The yoke returns the flux of a 50 Hz relay magnet and carries its hinged armature. Measure from the core's axis, and down from the pole face.

- Flux: 56 µWb peak at 230 V.
- Core: 4 mm tail. The coil is 23.4 mm square and ends 20.3 mm down.
- Armature: rocks level with the pole face, 14.7 mm in front of the axis. It is 17.6 mm wide there, between notches 2.25 mm long, and must not wander.
- Return spring: pulls with 3.2 N, 17.7 mm in front and 15.1 mm down.
- Contact plate: upright seat 14.7 mm behind, 11.6 mm wide, with 2.04 mm locating holes 2.6 mm either side, 7.3 mm down, and an M2.5 screw 13.3 mm down.
- Coil blocks: begin 7.5 mm either side and 7.1 mm behind. They must not turn.
- Cover: 22.6 mm down and 20.8 mm in front.
- -40 to +70 C; 500,000 a year.

The yoke is a stamping of 2 mm DC01, annealed so that little magnetism remains and plated with copper and nickel against rust. The copper under the nickel is also the gap that lets the armature drop, 0.05 mm in all over the magnet's three joints, so it must not be left out. The magnetism that remains then holds with 6 N mm, against 28 from blades and spring.

The front leg carries the flux. It is 21 mm wide, and both the hinge edge and the section beside the spring tab's window leave 18 x 2 = 36 mm². That gives 56 / 36 = 1.56 T at 230 V.

Two horns, 1.3 mm high, stand 18 mm apart and guide the armature with 0.2 mm of play each side. The edge between them is levelled with the pole on a flat anvil as the core is riveted, so the armature can lie flat on both.

The spring's tab is lanced from the leg and bent outward; V notches centre the hook.

The rear leg only holds the magnet, so it is 11.4 mm wide and clears the coil's blocks. The wide web ends 0.1 mm before them and stops the coil turning. Half-sheared dowels locate the leg, and a tapped hole takes the screw.

The model, in FreeCAD:

```python
"""Yoke. About the core's axis, underside on z = 0."""

import math
import FreeCAD as App
import Part
from FreeCAD import Vector

POLE_Z = 6
TAIL_D, TAIL_HEAD = 4, 5.6
YOKE_T, YOKE_W, YOKE_R, YOKE_Z, YOKE_HALF = 2, 21, 1.5, -16.3, 14.7
HORN_X, HORN_H = 9, 1.3
FOOT_Y, FOOT_W, FOOT_H, SCREW_H, SCREW_D = 7, 11.4, 18.2, 9, 2.5
DOWEL_AT, DOWEL_D, DOWEL_H = (2.6, 15), 2, 1
TAB_W, TAB_L, TAB_H, NECK_W, SPRING_ARM = 3, 3.5, 8.2, 2.2, 3
LEG_H = POLE_Z - YOKE_Z
BEND_K = 0.38
BEND_L = math.pi / 2 * (YOKE_R + BEND_K * YOKE_T)  # strip that a bend of the yoke takes
TAB_ROOT = TAB_H - YOKE_T / 2 - YOKE_R


def symmetric(half):
    """Points on the +x side, followed by their mirror images."""
    return half + [(-x, *rest) for x, *rest in reversed(half)]


NECK = BEND_L + SPRING_ARM - YOKE_R
TAB = symmetric([(TAB_W / 2, 0), (TAB_W / 2, NECK - 0.8), (NECK_W / 2, NECK), (TAB_W / 2, NECK + 0.8), (TAB_W / 2, BEND_L + TAB_L)])  # from its root


def polygon(points):
    """A face from its corner points."""
    return Part.Face(Part.makePolygon(points + points[:1]))


def strip(corners, width):
    """A bent strip, centred on x = 0, from the corners (y, z) or (y, z, radius) of its side; the last one is sharp."""
    points = [Vector(-width / 2, c[0], c[1]) for c in corners]
    edges = []
    last = points[-1]
    for i, corner in enumerate(corners):
        p = points[i]
        if len(corner) == 2:
            edges.append(Part.LineSegment(last, p).toShape())
            last = p
            continue
        radius = corner[2]
        start = p + (points[i - 1] - p).normalize() * radius
        end = p + (points[i + 1] - p).normalize() * radius
        centre = start + end - p
        middle = centre + (p - centre).normalize() * radius
        edges.append(Part.LineSegment(last, start).toShape())
        edges.append(Part.Arc(start, middle, end).toShape())
        last = end
    return Part.Face(Part.Wire(edges)).extrude(Vector(width, 0, 0))


inner, tip, top = YOKE_HALF - YOKE_T, -YOKE_HALF - YOKE_R - TAB_L, TAB_H + YOKE_T / 2

yoke = strip([(-YOKE_HALF, LEG_H + HORN_H), (-YOKE_HALF, 0, YOKE_R + YOKE_T), (FOOT_Y, 0), (FOOT_Y, YOKE_T),
              (-inner, YOKE_T, YOKE_R), (-inner, LEG_H + HORN_H)], YOKE_W)
foot = strip([(FOOT_Y, 0), (YOKE_HALF, 0, YOKE_R + YOKE_T), (YOKE_HALF, FOOT_H), (inner, FOOT_H),
              (inner, YOKE_T, YOKE_R), (FOOT_Y, YOKE_T)], FOOT_W)
yoke = yoke.fuse(foot).removeSplitter()

# hinge edge between two horns
yoke = yoke.cut(Part.makeBox(2 * HORN_X, YOKE_T, HORN_H, Vector(-HORN_X, -YOKE_HALF, LEG_H)))

# lanced tab, notched for the spring's hook
window = polygon([Vector(x, -inner, TAB_ROOT + z) for x, z in TAB])
yoke = yoke.cut(window.extrude(Vector(0, -YOKE_T, 0)))
tab = strip([(-inner, TAB_ROOT - 1), (-inner, top, YOKE_R + YOKE_T), (tip, top), (tip, top - YOKE_T),
             (-YOKE_HALF, top - YOKE_T, YOKE_R), (-YOKE_HALF, TAB_ROOT - 1)], TAB_W)
yoke = yoke.fuse(tab).removeSplitter()
for notch in (TAB[1:4], TAB[6:9]):
    face = polygon([Vector(x, tip + TAB_L + BEND_L - y, top) for x, y in notch])
    yoke = yoke.cut(face.extrude(Vector(0, 0, -YOKE_T)))

yoke = yoke.cut(Part.makeCylinder(TAIL_D / 2, YOKE_T))
yoke = yoke.cut(Part.makeCone(TAIL_HEAD / 2, TAIL_D / 2, (TAIL_HEAD - TAIL_D) / 2))

# tapped
yoke = yoke.cut(Part.makeCylinder(SCREW_D / 2, YOKE_T, Vector(0, inner, SCREW_H), Vector(0, 1, 0)))

# half-sheared dowels place the magnet on the contact plate
for x, z in symmetric([DOWEL_AT]):
    yoke = yoke.fuse(Part.makeCylinder(DOWEL_D / 2, DOWEL_H, Vector(x, YOKE_HALF, z), Vector(0, 1, 0)))
    yoke = yoke.cut(Part.makeCylinder(DOWEL_D / 2, DOWEL_H, Vector(x, inner, z), Vector(0, 1, 0)))

result = yoke.removeSplitter()
Part.show(result)
```
